Design the top half of a folding toy quadcopter's body; 100,000 a year. In mm: x runs tailward, z up from the floor, y from the centreline.

- Lower shell: meets you at z 28.5 ahead of x −5.3 and at z 11.3 behind x 7; between x −5 and 4.5 its lip fits inside your skirt, flush at z 22.5. Four 1.4 × 6 tapping screws rise at (−35, ±14.8), heads seated at z 25.5, and (25.2, ±13), at z 8.5. The front two posts are recessed 0.6 to take your bosses.
- Arm stubs, 5.1 across, 1.7 engaged: (−22, ±16.3) from z 30.6; (18, ±17.3) from z 11.3. Two 0.6 leads leave each. Landings push the front ones sideways with 23 N.
- Button: 6.4 across, flange 8, at (−7, 0), top z 35.8.
- Flight board: top z 27.3. Its barometer at (5, −6.5) needs a 6 mm foam cube held over it.
- Openings: front arm roots, top z 30.4, which swing 112° to point aft; nose lens, z 28.5–30.3, ahead of x −43.9; tail lens, 14.4 wide, z 29.4–31.5; battery, 22.5 wide, up to z 23.2.
- Hold down: camera trunnions, 3 across, at x −38.3, z 17, whose friction rings, of 1.2 cord at y ±9.8, need a 0.35 squeeze; deck tail, z 24.4.

One lid has to locate a dozen neighbours, so nearly all of its detail hangs from the roof and points down, the way the mould opens. It is injection moulded in ABS, with 1.0 mm walls and a 1.1 mm roof. The roof is crowned, at 230 mm radius lengthwise and 140 mm across, which stiffens it without ribs.

Four sockets of 5.3 mm bore take the arm stubs with 0.2 mm of play. Each has a 1.4 mm gap, through which two 0.6 mm leads pass side by side. The openings for front arms, nose lens and battery are notches in the rim and widen downward, so they need no slides. Only the tail window, with its bevelled surround, needs one.

The foam sits in a square chimney, 5.6 mm inside, that squeezes it by 0.2 mm a side and so holds it without glue. A sleeve guides the button's flange, and its flat stops the button turning. Ribs reach down to the trunnions and the deck's tail, so closing the four screws also secures those.

The model, in FreeCAD:

```python
"""Upper shell."""

import math
import FreeCAD as App
import Part
from FreeCAD import Vector

WALL = 1.0
ROOF = 1.1
DRAFT = 1.0
LEAST_DRAFT = 0.6
SHUT_DRAFT = 3.0
PLAY = 0.2
BODY_PILOT = 1.1
BODY_BOSS = 3.2
BODY_SCREW = 6
TIP_ROOM = 0.6
EDGE_Z = 33
TAIL_X, NOSE_X = 30.4, -48
OUTLINE = [(TAIL_X, 8.7), (28, 12.6), (-8, 14.1), (-16.6, 20.4), (-43, 16.7), (NOSE_X, 12)]
SIDE_DRAFT, TAIL_DRAFT, WAIST_R = 3, 8, 4
CREST_X, CREST_Z, CROWN_ALONG, CROWN_ACROSS = -5, 35.8, 230, 140
EDGE_R = 0.5
SHOULDER = [(27.2, 12.6), (24.3, 21.5), (13.8, 21.5), (9.5, 12.6)]
SHOULDER_GABLE, SHOULDER_R = [(23, 14.9), (11, 16.7)], 2
FRONT_SEAM_Z, SKIRT_Z, REAR_SEAM_Z = 28.5, 22.5, 11.3
SEAM = [(-5.3, FRONT_SEAM_Z), (-5, SKIRT_Z), (4.5, SKIRT_Z), (7, REAR_SEAM_Z)]
PANEL = [(22.8, 5.2, 1.5), (25.4, 6.9, 1), (25.4, 10.3, 1.5), (0, 11.2, 100), (-20.3, 10.3, 4.5)]
PANEL_NOSE = (-21, 0, 50)
GROOVE_W, GROOVE_DEPTH = 0.4, 0.25
REAR_FLOOR_Z = 3.8
TUNNEL_HALF = 11.4
TUNNEL_TOP = 23.4
FRONT_SCREW, FRONT_SCREW_Z = (-35, 14.8), 25.5
REAR_SCREW, REAR_SCREW_Z = (25.2, 13), 8.5
REGISTER = 0.6
NOSE_WINDOW_X = -43.9
NOSE_WINDOW_TOP = 30.3
NOSE_RIB_Y = 7.4
TAIL_WINDOW = [(7.2, 31.5), (7.2, 29.9), (6.6, 29.4), (4.6, 29.4), (3, 30.6)]
TAIL_BEVEL = (0.9, 1.1)  # round the window: length, flare
TAIL_LENS_X = 28.3
TAIL_LENS_HALF = 7.9
BUTTON_X, BUTTON_D = -7, 6.4
BUTTON_LIFT = 0.3
BUTTON_FLANGE_D, BUTTON_FLAT, BUTTON_SEAT_Z, BUTTON_GUIDE_Z = 8, 3.5, 34.4, 31.9
BOARD_T = 0.8
BOARD_Z = 26.5
BAROMETER = (5, -6.5)
SENSOR_FOAM = (6, 6, 6)
SENSOR_FOAM_SQUEEZE = 0.2
CHIMNEY_Z = 30.8
OFFSET = 5
ARM_W = 8.6
ROOT_TOP = -1.2
ROOT_OPEN_EDGE = [(7, OFFSET + ARM_W / 2), (2, 6.9), (-0.7, 3.8)]
ROOT_FOLD_EDGE = [(2.2, -3.2), (8.1, OFFSET - ARM_W / 2)]
STUB_PLAY = 0.2
STUB_CHAMFER = 0.3
TOP_STUB_D = 5.1
TOP_STUB_H = 1.9
SOCKET_D, SOCKET_GAP = 7.2, 1.4
LEAD_WAY = {"front": -25, "rear": -76}
HINGES = {"front": ((-22, 16.3), 31.6, 112, 112), "rear": ((18, 17.3), 12.3, 63, 117)}
TILT_X = -38.3
TILT_Z = 17
TRUNNION_D, TRUNNION_END, RING_Y, RING_CORD, RING_SQUEEZE = 3, 10.6, 9.8, 1.2, 0.35
CHEEK_Y = (7.9, 11.9)
DECK_TOP = TUNNEL_TOP + WALL
BOARD_TOP = BOARD_Z + BOARD_T


def tan(degrees):
    return math.tan(math.radians(degrees))


def both_sides(half):
    return [*half, *((x, -y, *rest) for x, y, *rest in reversed(half))]


def about_z(half):
    return [*half, *((-y, z) for y, z in reversed(half))]


def grown(points, by):
    """An anticlockwise polygon with every side moved outward, by one distance or by a list of one for each side."""
    steps = by if isinstance(by, list) else [by] * len(points)
    normals = []
    for a, b in zip(points, points[1:] + points[:1]):
        length = math.hypot(b[0] - a[0], b[1] - a[1])
        normals.append(((b[1] - a[1]) / length, (a[0] - b[0]) / length))
    moved = []
    for i, (x, y, *radius) in enumerate(points):
        (mx, my), (nx, ny) = normals[i - 1], normals[i]
        s, t = steps[i - 1], steps[i]
        turn = mx * ny - my * nx
        moved.append((x + (s * ny - t * my) / turn, y + (t * mx - s * nx) / turn,
                      *(r + math.copysign(1, turn) * s for r in radius)))
    return moved


def outline(points, z=0):
    """A closed wire at the height z; a third number rounds that corner."""
    corners = [Vector(p[0], p[1], z) for p in points]
    bends = []
    for i, corner in enumerate(corners):
        if len(points[i]) == 3:
            radius = points[i][2]
            before = (corners[i - 1] - corner).normalize()
            after = (corners[(i + 1) % len(corners)] - corner).normalize()
            half = before.getAngle(after) / 2
            reach = radius / math.tan(half)
            middle = (before + after).normalize() * (radius / math.sin(half) - radius)
            bends.append([corner + before * reach, corner + middle, corner + after * reach])
        else:
            bends.append([corner])
    edges = []
    for bend, following in zip(bends, bends[1:] + bends[:1]):
        if len(bend) == 3:
            edges.append(Part.Arc(*bend).toShape())
        edges.append(Part.makeLine(bend[-1], following[0]))
    return Part.Wire(edges)


def rectangle(x0, x1, y0, y1, *radius):
    return [(x0, y0, *radius), (x1, y0, *radius), (x1, y1, *radius), (x0, y1, *radius)]


def drafted(points, root, tip, angle=DRAFT):
    """A polygon extruded from the height root to the height tip, narrowing as it goes; a negative angle widens it."""
    if not angle:
        return Part.Face(outline(points, root)).extrude(Vector(0, 0, tip - root))
    end = grown(points, -abs(tip - root) * tan(angle))
    return Part.makeLoft([outline(points, root), outline(end, tip)], True, True)


def pegs(places, root, tip, d, angle=None):
    """Bosses or cored holes of diameter d at the height tip; long ones widen toward the height root."""
    height = abs(tip - root)
    way = Vector(0, 0, math.copysign(1, tip - root))
    angle = (LEAST_DRAFT if height > 3 else 0) if angle is None else angle
    if angle:
        return [Part.makeCone(d / 2 + height * tan(angle), d / 2, height, Vector(x, y, root), way) for x, y in places]
    return [Part.makeCylinder(d / 2, height, Vector(x, y, root), way) for x, y in places]


def pilots(shell, places, face, tip, d):
    """Cored holes for tapping screws, of diameter d halfway, each with a lead-in."""
    taper = abs(tip - face) * tan(LEAST_DRAFT)
    shell = shell.cut(pegs(places, face, tip, d - taper, LEAST_DRAFT))
    return shell.cut(lead_ins(places, face, math.copysign(1, tip - face), d + taper - 0.01))


def lead_ins(places, z, inward, d, size=0.2):
    """Chamfers at the mouths of holes that run from the height z in the direction inward."""
    return pegs(places, z, z + inward * size, d, 45)


def pair(part):
    return [part, part.mirror(Vector(0, 0, 0), Vector(0, 1, 0))]


def on_arm(x, y, folded=False):
    """A point of the front right arm."""
    pivot, _, direction, fold = HINGES["front"]
    turn = App.Rotation(Vector(0, 0, 1), direction - fold * folded)
    return turn.multVec(Vector(x, y, 0)) + Vector(*pivot)


def root_window(root, tip):
    """What the root of a front arm sweeps, from open to folded; the lower shell stops it at both ends."""
    opened = [(30, ROOT_OPEN_EDGE[0][1]), *ROOT_OPEN_EDGE]
    folded = [*ROOT_FOLD_EDGE, (16, ROOT_FOLD_EDGE[-1][1]), (16, 20)]
    points = [on_arm(*p) for p in opened] + [on_arm(*p, folded=True) for p in folded]
    return drafted([(p.x, p.y) for p in points], root, tip, -SHUT_DRAFT)


def crown(inset):
    pivot, axis = Vector(CREST_X, 0, CREST_Z - CROWN_ALONG), Vector(0, 1, 0)
    half = 30
    side_z = CREST_Z - CROWN_ACROSS + math.sqrt((CROWN_ACROSS - inset) ** 2 - half ** 2)
    left, right = Vector(CREST_X, -half, side_z), Vector(CREST_X, half, side_z)
    arc = Part.Arc(left, Vector(CREST_X, 0, CREST_Z - inset), right).toShape()
    rest = Part.makePolygon([right, Vector(CREST_X, half, 0), Vector(CREST_X, -half, 0), left])
    section = Part.Face(Part.Wire([arc, *rest.Edges]))
    section.rotate(pivot, axis, -16)
    return section.revolve(pivot, axis, 32)


def flanks(inset):
    plan = [(x, y, WAIST_R) if x == OUTLINE[2][0] else (x, y) for x, y in both_sides(OUTLINE)]
    # The tail is the last side and its two neighbours
    drafts = [TAIL_DRAFT] + [SIDE_DRAFT] * (len(plan) - 3) + [TAIL_DRAFT] * 2
    sections = []
    for z in (REAR_FLOOR_Z, REAR_FLOOR_Z + CREST_Z):
        sections.append(outline(grown(plan, [-inset - (z - EDGE_Z) * tan(angle) for angle in drafts]), z))
    return Part.makeLoft(sections, True, True)


def shoulder_plan(inset):
    return grown([(x, y, SHOULDER_R) if abs(y) > 18 else (x, y) for x, y in both_sides(SHOULDER)], -inset)


def skin(inset, roof):
    """The upper body with its two rear shoulders, or the room inside it."""
    gable = [(y, z - roof) for y, z in SHOULDER_GABLE]
    profile = [Vector(0, y, z) for y, z in about_z([(gable[0][0], 0), *gable])]
    roofed = Part.Face(Part.makePolygon(profile + profile[:1])).extrude(Vector(40, 0, 0))
    shoulders = drafted(shoulder_plan(inset), REAR_SEAM_Z, 18, SIDE_DRAFT).common(roofed)
    body = flanks(inset).common(crown(roof))
    if not inset:
        rims = [e for e in shoulders.Edges if e.BoundBox.ZMin > 14 and abs(e.CenterOfMass.y) > 14]
        shoulders = shoulders.makeFillet(EDGE_R, rims)
        top = max(body.Faces, key=lambda f: f.CenterOfMass.z)
        body = body.makeFillet(EDGE_R, top.Edges)
    return body.fuse(shoulders).removeSplitter()


def below_seam():
    profile = [(-70, FRONT_SEAM_Z), *SEAM, (60, REAR_SEAM_Z), (60, -20), (-70, -20)]
    points = [Vector(x, -50, z) for x, z in profile]
    return Part.Face(Part.makePolygon(points + points[:1])).extrude(Vector(0, 100, 0))


def upper_notches():
    """The openings in the rim: front arms, nose lens, battery."""
    slot_top = HINGES["front"][1] + ROOT_TOP + PLAY
    return [*pair(root_window(slot_top, FRONT_SEAM_Z - 1)),
            drafted(rectangle(NOSE_X - 3, NOSE_WINDOW_X, -19, 19), NOSE_WINDOW_TOP, FRONT_SEAM_Z - 1, -SHUT_DRAFT),
            drafted(rectangle(27.5, 36, -TUNNEL_HALF, TUNNEL_HALF), TUNNEL_TOP, REAR_SEAM_Z - 1, -LEAST_DRAFT)]


def tail_outline(grow, x):
    points = [Vector(x, y, z) for y, z in grown(about_z(TAIL_WINDOW)[::-1], grow)]
    return Part.makePolygon(points + points[:1])


def tail_window(end):
    """The opening with its bevelled surround, out to x = end."""
    length, flare = TAIL_BEVEL
    return Part.makeLoft([tail_outline(0, TAIL_LENS_X), tail_outline(0, TAIL_X),
                          tail_outline(flare, TAIL_X + length), tail_outline(flare, end)], True, True)


def button_flange(grow):
    """The room for the button's flange, from its guide to its seat."""
    radius, flat = BUTTON_FLANGE_D / 2 + grow, BUTTON_FLAT + grow
    y = math.sqrt(radius ** 2 - flat ** 2)
    a = Vector(BUTTON_X + flat, y, BUTTON_GUIDE_Z)
    b = Vector(BUTTON_X + flat, -y, BUTTON_GUIDE_Z)
    arc = Part.Arc(a, Vector(BUTTON_X - radius, 0, BUTTON_GUIDE_Z), b).toShape()
    face = Part.Face(Part.Wire([arc, Part.makeLine(b, a)]))
    return face.extrude(Vector(0, 0, BUTTON_SEAT_Z + BUTTON_LIFT - BUTTON_GUIDE_Z))


def make_upper_shell():
    over = CREST_Z + 1
    mouths = {hinge: HINGES[hinge][1] + ROOT_TOP + PLAY for hinge in HINGES}

    parts = pegs(both_sides([FRONT_SCREW]), over, FRONT_SEAM_Z - REGISTER, BODY_BOSS)
    parts += pegs(both_sides([REAR_SCREW]), over, REAR_SEAM_Z, BODY_BOSS - 0.2)
    x, y = FRONT_SCREW
    parts += pair(drafted(rectangle(x - WALL / 2, x + WALL / 2, y, y + 2.8), FRONT_SEAM_Z + 0.2, over, -LEAST_DRAFT))
    # Sockets for the arms' hollow stubs, each with a gap for the motor's leads
    for hinge, top in (("front", over), ("rear", 18)):
        pivot, mouth = HINGES[hinge][0], mouths[hinge]
        socket = pegs([pivot], top, mouth, SOCKET_D)[0]
        socket = socket.cut(pegs([pivot], mouth, top, TOP_STUB_D + STUB_PLAY, 0)[0])
        gap = drafted(rectangle(0, 6, -SOCKET_GAP / 2, SOCKET_GAP / 2), top, mouth, -DRAFT)
        gap.rotate(Vector(0, 0, 0), Vector(0, 0, 1), LEAD_WAY[hinge])
        gap.translate(Vector(*pivot))
        parts += pair(socket.cut(gap))
    # Ribs that hold the camera's trunnions down and press on its friction rings
    hold = rectangle(TILT_X - 0.6, TILT_X + 0.6, CHEEK_Y[0] + 0.15, TRUNNION_END)
    parts += pair(drafted(hold, TILT_Z + TRUNNION_D / 2 + RING_CORD - RING_SQUEEZE, over, -LEAST_DRAFT))
    hold = rectangle(TILT_X - 0.6, TILT_X + 0.6, CHEEK_Y[0] + 0.15, RING_Y - 0.8)
    parts += pair(drafted(hold, TILT_Z + TRUNNION_D / 2 + 0.25, TILT_Z + 3, 0))
    # Chimney that holds the foam on the barometer, with a rib for its floor
    half = SENSOR_FOAM[0] / 2 - SENSOR_FOAM_SQUEEZE
    chimney = drafted(rectangle(-half - 0.9, half + 0.9, -half - 0.9, half + 0.9, 1.4), CHIMNEY_Z, over, -LEAST_DRAFT)
    chimney = chimney.cut(drafted(rectangle(-half, half, -half, half, 0.5), CHIMNEY_Z, over, LEAST_DRAFT))
    floor = drafted(rectangle(-half - 0.3, half + 0.3, -0.4, 0.4), BOARD_TOP + SENSOR_FOAM[2], over, 0)
    parts += [chimney.translated(Vector(*BAROMETER)), floor.translated(Vector(*BAROMETER))]
    # Ribs that hold the deck's tail down, and ribs behind the nose lens
    parts += pair(drafted(rectangle(TAIL_LENS_X + 0.4, TAIL_X + 1, TAIL_LENS_HALF + 0.4, TAIL_LENS_HALF + 1.2), DECK_TOP + 0.05, over, -LEAST_DRAFT))
    parts += pair(drafted(rectangle(NOSE_X + 2, NOSE_X + 4, NOSE_RIB_Y - WALL / 2, NOSE_RIB_Y + WALL / 2), FRONT_SEAM_Z + 0.3, over, -LEAST_DRAFT))
    # Guide sleeve of the button
    parts += pegs([(BUTTON_X, 0)], over, BUTTON_GUIDE_Z, BUTTON_FLANGE_D + 2.1)
    inside = parts[0].multiFuse(parts[1:])
    inside = inside.cut(button_flange(0.12))
    inside = inside.cut(drafted(rectangle(BUTTON_X, BUTTON_X + BUTTON_FLAT + 0.5, -0.8, 0.8), BUTTON_GUIDE_Z, BUTTON_SEAT_Z + BUTTON_LIFT, 0))  # clears the button's gate mark
    inside = inside.common(skin(0.4, 0.5))

    panel = [*PANEL, PANEL_NOSE, *both_sides(PANEL)[len(PANEL):]]
    groove = drafted(panel, EDGE_Z - 2, EDGE_Z + 4, 0)
    groove = groove.cut(drafted(grown(panel, -GROOVE_W), EDGE_Z - 2, EDGE_Z + 4, 0))
    groove = groove.cut(crown(GROOVE_DEPTH))

    shell = skin(0, 0).cut(skin(WALL, ROOF))
    shell = shell.cut(below_seam())
    for notch in upper_notches():
        shell = shell.cut(notch)
    shell = shell.cut(button_flange(0.12))
    shell = shell.fuse(inside).removeSplitter()
    shell = shell.cut(groove)
    shell = shell.cut(tail_window(TAIL_X + 2))
    shell = shell.cut(pegs([(BUTTON_X, 0)], over, BUTTON_SEAT_Z - 0.5, BUTTON_D + 0.35, 0))
    for hinge, mouth in mouths.items():
        places = both_sides([HINGES[hinge][0]])
        shell = shell.cut(pegs(places, mouth, mouth + TOP_STUB_H, TOP_STUB_D + STUB_PLAY, 0))
        shell = shell.cut(lead_ins(places, mouth, 1, TOP_STUB_D + STUB_PLAY, STUB_CHAMFER))
    for at, face, seat in ((FRONT_SCREW, FRONT_SEAM_Z - REGISTER, FRONT_SCREW_Z), (REAR_SCREW, REAR_SEAM_Z, REAR_SCREW_Z)):
        shell = pilots(shell, both_sides([at]), face, seat + BODY_SCREW + TIP_ROOM, BODY_PILOT)
    return shell.removeSplitter()


result = make_upper_shell()
Part.show(result)
```
